The back of a welding robot's elbow has to be closed against IP40 while a motor sticks out of it. From the forearm's axis, the flat rear face is a circle of 152 mm with a tongue 176 mm to one side; its M4 threads lie at 70 mm radius, 40° and 115° above and below the side away from the tongue, and 170 mm out in the tongue, 14 mm above and 26 mm below the axis. The opening inside them is 130 mm round and reaches 165 mm out in the tongue, from 32 mm above the axis to 43 mm below. The motor's centre is 71 mm out and 5 mm down: 60 mm square to 39.5 mm behind the face, then 50 mm round to 59.5 mm, with a lead reaching 124 mm out. A bush with a 52 mm spigot, 6 mm long, sits on the axis and steadies a light turning tube, through which the torch cable enters; 300 covers are needed a year.

A flat plate would foul the motor, and a box over the whole face would be 60 mm deep everywhere. I make a 6 mm plate with a hood only where the motor stands.

The hood is 67 mm deep with 4 mm walls, which leaves 3.5 mm behind the encoder. Inside, it runs from 36.5 to 132 mm out, so the lead has room to turn beside the motor. It stops 6.5 mm short of the bush's bore.

Plate and hood in one piece suit a sand casting in A356 over a core, and 300 a year wouldn't repay a die. The sides taper by 1 to 2° to leave the sand, and the hood's far edge is rounded by 5 mm.

The joint face is machined. The 52 mm bore is cut from that side, where the bush is pressed in. Six plain 4.5 mm holes take the screws, and the cover is painted.

CAD program (build123d, mm):

```python
"""Rear cover. x runs forward along J4, the forearm's axis, and the joint face lies on x = 150; the hood points to -x, the tongue to -y, and z is up."""

import functools
import math
from typing import NamedTuple
from build123d import *

SHOULDER_X, SHOULDER_Z = 175, 494.6
UPPER_ARM = 730
ELBOW_OFFSET = 279
X = Vector(1, 0, 0)
SHOULDER = Pos(SHOULDER_X, 0, SHOULDER_Z)
ELBOW = SHOULDER * Pos(0, 0, UPPER_ARM)
ROLL = ELBOW * Pos(0, 0, ELBOW_OFFSET)
PITCH = {3: 0.5, 4: 0.7, 5: 0.8, 6: 1, 8: 1.25, 10: 1.5, 12: 1.75, 14: 2}
CLEARANCE = {3: 3.4, 4: 4.5, 5: 5.5, 6: 6.6, 8: 9, 10: 11, 12: 13.5, 14: 15.5}
COUNTERBORE = {3: 6.5, 4: 8, 5: 10, 6: 11, 8: 15, 10: 17.5, 12: 20, 14: 24}
HEAD = {3: (5.5, 2.5), 4: (7, 3), 5: (8.5, 4), 6: (10, 5), 8: (13, 6), 10: (16, 8), 12: (18, 10), 14: (21, 12)}  # ISO 4762: head, key
STOP_DOWEL = {8: (8.5, 12, 16), 10: (10.5, 16, 20)}  # by screw: bore, outside and length of the hardened hollow dowel round it, which takes a stop's blow
SLIDING_HOLE = {4: 4.8, 5: 5.8}  # by screw: ISO 273 coarse, for plates that are shifted before they are clamped


def polar(radius, angle, centre=(0, 0)):
    return centre[0] + radius * math.cos(math.radians(angle)), centre[1] + radius * math.sin(math.radians(angle))


def ring(count, circle, start=0, centre=(0, 0)):
    return [polar(circle / 2, start + 360 * k / count, centre) for k in range(count)]


def on_x(x, points):
    return [Vector(x, a, b) for a, b in points]


def at_x(x):
    return Plane.YZ.offset(x)


def at_z(z):
    return Plane.XY.offset(z)


def band(circles, inset=0):
    """The face inside a band laid anticlockwise round circles (x, y, r); a negative r bends it inward, 0 is a corner."""
    circles = [(Vector(x, y), r - inset) for x, y, r in circles]
    normals = []
    for (a, ra), (b, rb) in zip(circles, circles[1:] + circles[:1]):
        normals.append(math.atan2((b - a).Y, (b - a).X) - math.acos((ra - rb) / (b - a).length))
    edges = []
    for k, (centre, r) in enumerate(circles):
        def spot(angle, centre=centre, r=r):
            return centre + Vector(math.cos(angle), math.sin(angle)) * r
        turn = (normals[k] - normals[k - 1]) % math.tau if r > 0 else -((normals[k - 1] - normals[k]) % math.tau)
        if r:
            edges.append(Edge.make_three_point_arc(spot(normals[k - 1]), spot(normals[k - 1] + turn / 2), spot(normals[k])))
        edges.append(Edge.make_line(spot(normals[k]), spot(normals[k], *circles[(k + 1) % len(circles)])))
    return Face(Wire(edges))


def rounded(corners, inset=0):
    """A polygon of corners (x, y) or (x, y, radius), listed anticlockwise."""
    circles = []
    for before, (x, y, *radius), after in zip(corners[-1:] + corners[:-1], corners, corners[1:] + corners[:1]):
        here, r = Vector(x, y), radius[0] if radius else 0
        a, b = (Vector(*before[:2]) - here).normalized(), (Vector(*after[:2]) - here).normalized()
        centre = here + (a + b).normalized() * (r / math.sin(math.acos(a.dot(b)) / 2)) if r else here
        circles.append((centre.X, centre.Y, r if b.cross(a).Z > 0 else -r))
    return band(circles, inset)


def broken(profile, size=0.5):
    """A turned profile (radius, place along the axis), with a lead-in chamfer on each square outside corner."""
    points, out = [Vector(*p) for p in profile], []
    sense = sum(a.cross(b).Z for a, b in zip(points, points[1:] + points[:1]))
    for before, here, after in zip(points[-1:] + points[:-1], points, points[1:] + points[:1]):
        a, b = before - here, after - here
        square = here.X > 0 and abs(a.dot(b)) < 1e-6 and b.cross(a).Z * sense > 0
        cut = min(size, a.length * 0.3, b.length * 0.3)
        out += [here + a.normalized() * cut, here + b.normalized() * cut] if square else [here]
    return [(round(p.X, 4), round(p.Y, 4)) for p in out]


def turned(profile, plane=Plane.XY):
    """A profile (radius, height[, corner radius]) revolved about the plane's normal."""
    with BuildPart() as part:
        revolve(Plane(plane.origin, plane.x_dir, -plane.y_dir) * rounded(list(profile)), Axis(plane.origin, plane.z_dir))
    return part.part


def slab(sketch, plane, height, edge=0, draft=0):
    """A sketch extruded from a plane, narrowing by its draft, with a radius on the far edge."""
    face, way = plane * sketch, plane.z_dir * math.copysign(1, height)
    with BuildPart() as part:
        extrude(face if face.normal_at().dot(way) > 0 else -face, abs(height), taper=draft)
        if edge:
            fillet(part.faces().sort_by(Axis(plane.origin, way))[-1].edges(), edge)
    return part.part


def way_of(spot, way):
    return (spot * Pos(way)).position - spot.position


class Holes(NamedTuple):
    """Like holes. points: their mouths; way: out of the metal; steps: (diameter, depth); over: cleared above the mouth."""
    points: list
    way: Vector
    steps: list
    pitch: float = 0  # the last step but one is tapped
    fit: bool = False  # H7: reamed or bored
    lead: float = 0  # chamfer at the mouth
    over: float = 0
    point: float = 0  # height of the drill's cone, where it is drawn

    def seen_from(self, frame, own):
        """The same holes for a piece that is drawn about another origin."""
        move = frame.inverse() * own
        return self._replace(points=[(move * Pos(p)).position for p in self.points], way=way_of(move, self.way))

    def reversed(self):
        return self._replace(points=[p - self.way * self.steps[-1][1] for p in self.points], way=-self.way)

    def solids(self):
        r, top = self.steps[0][0] / 2, 0
        profile = [(0, self.over), (r + self.lead, self.over)]
        if self.lead:
            profile += [(r + self.lead, 0)] * bool(self.over) + [(r, -self.lead)]
        for k, (d, depth) in enumerate(self.steps):
            if depth > top:
                profile += [(d / 2, -top)] * bool(k) + [(d / 2, -depth)]
                top = depth
        cutter = turned((profile + [(0, -top - self.point)])[::-1])
        return [Plane(p, z_dir=self.way).location * cutter for p in self.points]

    def threads(self):
        d, depth = self.steps[-2]
        return [{"male": False, "d": d, "pitch": self.pitch, "from": list(p), "to": list(p - self.way * depth)} for p in self.points]


def tapped(points, way, size, depth, through=False, pitch=None, spot=None):
    pitch = pitch or PITCH[size]
    steps = [(size, depth), (round(size - pitch + 0.001, 1), depth if through else depth + 2 * pitch)]
    return Holes(points, way, [spot] + steps if spot else steps, pitch, over=4 if spot else 0)


def seat(point, way, *steps, lead=1):
    return Holes([Vector(point)], way, list(steps), fit=True, lead=lead)


def dowel_holes(points, way, d, depth):
    return Holes(points, way, [(d, depth), (d - (0.2 if d < 13 else 0.5), depth + 1.5)], fit=True, lead=0.3)


class Screws(NamedTuple):
    """Like screws. points: where they enter their threads; way: toward the heads; grip: what lies under a head."""
    frame: Location
    size: int
    length: int
    points: list
    way: Vector
    grip: float
    countersunk: bool = False

    def clear(self, sunk=0, over=0):
        steps = [(COUNTERBORE[self.size], sunk)] * bool(sunk) + [(CLEARANCE[self.size], self.grip + sunk)]
        lead = (2.24 * self.size - CLEARANCE[self.size]) / 2 if self.countersunk else 0
        return Holes([p + self.way * (self.grip + sunk) for p in self.points], self.way, steps, lead=lead, over=over)

    def tap(self, through=0):
        return tapped(self.points, self.way, self.size, through or math.ceil(self.length - self.grip + 1.5 * PITCH[self.size]), bool(through))

    def sliding(self):
        return self.clear()._replace(steps=[(SLIDING_HOLE[self.size], self.grip)])

    def dowel_seats(self, side=1):
        """For a hollow dowel round each screw: in the piece with the threads, or with side -1 in the piece that they hold."""
        _, outside, length = STOP_DOWEL[self.size]
        return dowel_holes(self.points, self.way * side, outside, length / 2 + 0.5)._replace(point=0.18 * outside)

    def hollow_dowels(self):
        bore, outside, length = STOP_DOWEL[self.size]
        dowel = turned(broken([(bore / 2, -length / 2), (outside / 2, -length / 2), (outside / 2, length / 2), (bore / 2, length / 2)]))
        return [self.frame * place(p, self.way) * dowel for p in self.points]

    def moved(self, frame, spot):
        """The screws of a piece that stands at a spot in a frame."""
        return self._replace(frame=frame, points=[(spot * Pos(p)).position for p in self.points], way=way_of(spot, self.way))

    def copies(self):
        screw = make_countersunk_screw(self.size, self.length) if self.countersunk else make_cap_screw(self.size, self.length)
        return [self.frame * Plane(p + self.way * self.grip, z_dir=self.way).location * screw for p in self.points]


def drill(*groups):
    """Takes holes out of the part that is being built."""
    for holes in groups:
        add(holes.solids(), mode=Mode.SUBTRACT)


def place(point, way, x_dir=None):
    return Plane(origin=Vector(point), x_dir=x_dir, z_dir=way).location


def hex_socket(key, top, depth):
    return slab(Face(Wire.make_polygon(ring(6, key / math.cos(math.pi / 6)))), at_z(top), -depth)


@functools.cache
def make_cap_screw(size, length):
    (head, key), tip = HEAD[size], min(0.12 * size, 0.6)
    with BuildPart() as part:
        add(turned([(0, -length), (size / 2 - tip, -length), (size / 2, tip - length), (size / 2, 0), (head / 2, 0), (head / 2, 0.9 * size), (head / 2 - 0.09 * size, size), (0, size)]))
        add(hex_socket(key, size, 0.55 * size), mode=Mode.SUBTRACT)
    return part.part


@functools.cache
def make_countersunk_screw(size, length):
    with BuildPart() as part:
        add(turned([(0, -length), (0.38 * size, -length), (size / 2, 0.12 * size - length), (size / 2, -0.62 * size), (1.12 * size, 0), (0, 0)]))
        add(hex_socket(0.625 * size, 0, 0.45 * size), mode=Mode.SUBTRACT)
    return part.part


J4_REAR = 150
SIDE_FACE = -176
COVER_WALL = 4
REAR_COVER_THICK, HOOD, HOOD_HEIGHT = 6, (-136, -32.5, -43.5, 33.5), 67  # the hood covers the J4 motor's encoder
REAR_COVER_SCREWS = Screws(ROLL, 4, 14, on_x(J4_REAR, [*(polar(70, a) for a in (115, 40, -40, -115)), (-170, 14), (-170, -26)]), -X, REAR_COVER_THICK)
BUSH_SEAT = 52


def rear_outline(radius, outer, low, high, centre=(0, 0), corner=8):
    """A circle about J4 with a tongue toward -y."""
    y, z = centre
    neck = [-math.sqrt((radius + 10) ** 2 - (v + 10) ** 2) for v in (high, -low)]
    return band([(y, z, radius), (y + neck[0] - 0.3, z + high + 10, -10), (outer + corner, z + high - corner, corner), (outer + corner, z + low + corner, corner), (y + neck[1] - 0.3, z + low - 10, -10)])


def rear_cover_outline(inset=0):
    return rear_outline(75.5 - inset, SIDE_FACE + inset, inset - 52, 40 - inset)


def hood_outline(inset=0):
    return rounded([(HOOD[a], HOOD[b], 10) for a, b in ((0, 2), (1, 2), (1, 3), (0, 3))], inset)


def rear_cover_outside(stock=0):
    with BuildPart() as part:
        add(slab(rear_cover_outline(), at_x(J4_REAR + stock), -REAR_COVER_THICK - stock, draft=2))
        add(slab(hood_outline(), at_x(J4_REAR - 1), 1 - HOOD_HEIGHT, 5, 1))
    return part.part


def hood_room():
    return slab(hood_outline(COVER_WALL), at_x(J4_REAR + 4), COVER_WALL - HOOD_HEIGHT - 4, 2, 1)


REAR_BUSH_SEAT = seat((J4_REAR, 0, 0), X, (BUSH_SEAT, REAR_COVER_THICK), lead=0.5)

with BuildPart() as part:
    add(rear_cover_outside())
    add(hood_room(), mode=Mode.SUBTRACT)
    drill(REAR_COVER_SCREWS.clear(), REAR_BUSH_SEAT)

result = part.part
```
